The moving conductor of one breaker pole carries 160 A and swings about 19° to open, 8,000 times. Three per breaker, 150,000 a year. Datum: its pivot, contacts closed; y toward the fixed contact, z away from the panel, in mm.

- It turns on a pin of 4 to 4.1 in a moulded crossbar, in a slot at least 5.2 wide.
- A spring, 7 outside, pushes it outward with 19.5 N at y −20.5, z −3.
- A silver tip, 5×8×1.5, is brazed on at y 21.5. Its face meets the fixed contact at z −3.5.
- A braid, 4.5 thick, is brazed on at z 3, y −32.5 to −26.5.
- As the contacts part, the spring turns the arm about 8° in the bar. It must then stop against the bar's face at y −10.4, z −16 to −7.
- The tip passes steel plates through notches that narrow to 8.

Slot and notches are narrow, so the arm stands on edge: a flat blank of 5 mm copper, stamped without a bend and silver plated. Copper keeps the heat low. The front limb is 9 mm high, and 160 / (9 × 5) = 3.6 A/mm².

With the spring 20.5 mm behind the pivot and the tip 21.5 mm in front, the contacts are pressed together with 19.5 × 20.5 / 21.5 = 18.6 N.

A keel reaches 11 mm below the pivot and meets the bar's face just as the contacts part: from then on the bar lifts the tip through this keel. Without it the spring would keep turning the arm, and the tip would lag behind the bar and open less. Turned by 8°, the keel touches 9.6 mm below the pivot, so the spring loads the stop with at most 19.5 × 20.5 / 9.6 = 42 N. The jolt of each opening comes on top, and if the tip has welded, each newton that holds it adds 21.5 / 9.6 = 2.2 N.

The tail is stepped down to 6 mm high, which gives the braid a flat seat at z 3. This is the smallest section, 30 mm² or 5.3 A/mm², but only for a short length beside the braid. The pivot hole is 4.2 mm.

The model, in FreeCAD:

```python
"""Contact arm, drawn flat.

The origin is the pivot; X is the brief's y and Y is its z.
ARM_PIN, CONTACT_Y, BRAID_Y, PAD and LOOP_TOP are places in the breaker: y from its load end, z from the panel.
"""

import math

import FreeCAD as App
import Part
from FreeCAD import Vector

PAD = 7.5
BAR_T = 2.5
BAR_R = 2
CONTACT_Y, TIP_L, FIXED_TIP_T, MOVING_TIP_T = 137, 8, 2, 1.5
LOOP_TOP = PAD + 2 * BAR_T + 2 * BAR_R
ARM_T, ARM_KEEL, ARM_TAIL = 5, (-9, -11), 3
BRAID_Y = 83
BRAID_LAP = 6
ARM_PIN = (115.5, 22)
ARM_HOLE = 4.2


def outline(*corners):
    """A face from its corners; a third number rounds that corner."""
    points = [Vector(c[0], c[1], 0) for c in corners]
    bends = []
    for i, (corner, p) in enumerate(zip(corners, points)):
        if len(corner) == 2:
            bends.append((p,))
            continue
        r = corner[2]
        u = (points[i - 1] - p).normalize()
        v = (points[(i + 1) % len(points)] - p).normalize()
        half = u.getAngle(v) / 2
        start = p + u * (r / math.tan(half))
        middle = p + (u + v).normalize() * (r / math.sin(half) - r)
        stop = p + v * (r / math.tan(half))
        bends.append((start, middle, stop))
    edges = []
    for i, bend in enumerate(bends):
        edges.append(Part.LineSegment(bends[i - 1][-1], bend[0]).toShape())
        if len(bend) == 3:
            edges.append(Part.Arc(*bend).toShape())
    return Part.Face(Part.Wire(edges))


end, seat = CONTACT_Y + TIP_L / 2 - ARM_PIN[0], LOOP_TOP + FIXED_TIP_T + MOVING_TIP_T - ARM_PIN[1]
tail, (y, z) = BRAID_Y - ARM_PIN[0], ARM_KEEL
profile = outline((tail, -ARM_TAIL, 1), (y, -ARM_TAIL, 2), ARM_KEEL, (y + 6.5, z, 2), (7, seat, 3), (end, seat),
                  (end, 7, 5), (tail + 10, 7, 3), (tail + BRAID_LAP + 0.5, ARM_TAIL), (tail, ARM_TAIL))
arm = profile.translated(Vector(0, 0, -ARM_T / 2)).extrude(Vector(0, 0, ARM_T))
arm = arm.cut(Part.makeCylinder(ARM_HOLE / 2, ARM_T + 2, Vector(0, 0, -ARM_T / 2 - 1)))

result = arm
Part.show(result)
```
